Powder leaves a jar through its bottom, driven by a screw whose small motor sits inside the jar. Your part is the outlet's bore and the motor's seat. When the screw stops, the powder must stop.

Datum: underside of the jar's 1 mm bottom, on its axis, z up. Inside, the bottom is flat to 25 mm across, and the bowl rises from there. The hole in it is 14.4 mm, and a clamp ring with the same bore continues to z = -8. Three 2.2 mm screws come up to z = 8, on a 9.6 mm radius at 30°, 150° and 270°. A 10 mm tube enters from below. The screw is 7.6 mm across with 5 mm pitch, its tip at -1.5; its 7 mm hub ends at 30.6. The gearbox face is at 34, facing down, with a 4 mm boss. An 18 mm motor cap also comes down to 34. Its three lugs, on an 11.8 mm radius at the same angles, have their undersides at z = 38, and 2.2 mm screws go down through them to 33.5. A felt ring, 14.7 x 2, seals the hub.

Up to 12 N of powder lies above. Stall torque is 0.11 N m. 100 a year.

Screw and bore must share an axis, so I make the bore and the motor's seat one piece. It has an undercut seat on struts, which sintered PA12 gives without tooling.

The bore is 8.4 mm, 0.4 mm clear of the screw all round, and runs from z = -2 to 7. That puts 8.5 mm of screw in it, or 1.7 turns, so the only straight way down is the 0.4 mm gap, and the powder should bridge at rest. This needs a test. Below it, a 10.4 mm socket takes the tube 6 mm deep.

A flange 24 mm across rests on the jar's bottom, with three bosses for the screws from below. Three struts of 3.4 mm carry the seat and leave 13 mm between them for the powder. Under the seat a 14.5 mm pocket grips the felt ring. Above it, a rim and three lugs take the motor's cap.

The inlet's rim is at z = 10, so a little powder always stays in the jar.

The part in build123d (millimetres):

```python
"""Auger barrel. The outlet's bore, and on three struts above it the seat of the jar's motor."""

import math
from build123d import *

PILOT_2_2 = 1.7
PRINT_PLAY = 0.4  # on a printed hole that something slips into
N20_BOSS = (4, 0.8)
DRUM_D = 14
DRUM_PLAY = 0.25
DRUM_NECK = 7
FELT_RING = (DRUM_NECK - 0.2, DRUM_D + 2 * DRUM_PLAY + 0.2, 2)
JAR_WALL = 1
OUTLET, BARREL_D, AUGER_BORE = (26, 8), 14, 8.4
OUTLET_SCREWS = [(9.6 * math.cos(math.radians(a)), 9.6 * math.sin(math.radians(a))) for a in (30, 150, 270)]
POD_Z = 34
POD_D = 18
POD_BASE = (24, 3)
POD_STRUTS = 3
POD_RIM, POD_LUG = 4, (5.6, 2)
POD_SCREWS = [(11.8 * math.cos(math.radians(a)), 11.8 * math.sin(math.radians(a))) for a in (30, 150, 270)]
TUBE = (10, 1)
TUBE_SEAT = 6
Z = Vector(0, 0, 1)
LOW = (Align.CENTER, Align.CENTER, Align.MIN)
CUT = Mode.SUBTRACT


def at(origin, z=Z, x=None):
    """The place whose own z points along z."""
    return Plane(origin, x_dir=x, z_dir=z).location


def boss(d, start, way, length, mode=Mode.ADD):
    with Locations(at(start, way)):
        Cylinder(d / 2, length, align=LOW, mode=mode)


def bore(d, start, way, length):
    boss(d, start, way, length, CUT)


def outline(points, plane=Plane.XY):
    """A face through points; a third number rounds that corner."""
    corners = [p[:2] for p in points]
    area = sum(a[0] * b[1] - a[1] * b[0] for a, b in zip(corners, corners[1:] + corners[:1]))
    with BuildSketch() as face:
        Polygon(*(corners if area > 0 else corners[::-1]), align=None)
        for p in points:
            if len(p) > 2 and p[2]:
                fillet(face.vertices().sort_by_distance((*p[:2], 0))[0], p[2])
    return plane * face.sketch


def turned(points, mode=Mode.ADD):
    """Revolves an outline of (radius, z) about z."""
    revolve(outline(points, Plane.XZ), Axis.Z, mode=mode)


base, thick = POD_BASE
tube, cap, nose = ((d + PRINT_PLAY) / 2 for d in (TUBE[0], POD_D, N20_BOSS[0]))
felt, low = DRUM_D / 2 + DRUM_PLAY, POD_Z - thick - FELT_RING[2] - 0.4  # a felt ring on the auger's hub keeps the powder from the motor
with BuildPart() as barrel:
    turned([(tube, -OUTLET[1]), (BARREL_D / 2, -OUTLET[1]), (BARREL_D / 2, JAR_WALL), (12, JAR_WALL), (12, 4), (BARREL_D / 2, 10), (AUGER_BORE / 2, 7),
            (AUGER_BORE / 2, TUBE_SEAT - OUTLET[1]), (tube, TUBE_SEAT - OUTLET[1])])
    with BuildSketch(Plane.XY.offset(3)):
        with PolarLocations(9.5, POD_STRUTS, 90):
            Circle(1.7)
    extrude(amount=POD_Z - 4)
    turned([(nose, POD_Z - thick), (felt, POD_Z - thick), (felt, low), (base / 2 - 2, low), (base / 2, POD_Z - thick), (base / 2, POD_Z + 2), (cap, POD_Z + POD_RIM), (cap, POD_Z), (nose, POD_Z)])
    for x, y in POD_SCREWS:
        boss(POD_LUG[0], (x, y, POD_Z - thick), Z, thick + POD_RIM)
        bore(PILOT_2_2, (x, y, POD_Z + POD_RIM), -Z, 5.5)
    bore(2 * cap, (0, 0, POD_Z), Z, POD_RIM)
    for x, y in OUTLET_SCREWS:
        boss(4.6, (x, y, JAR_WALL), Z, 9)
        bore(PILOT_2_2, (x, y, JAR_WALL), Z, 7.5)

result = barrel.part
```
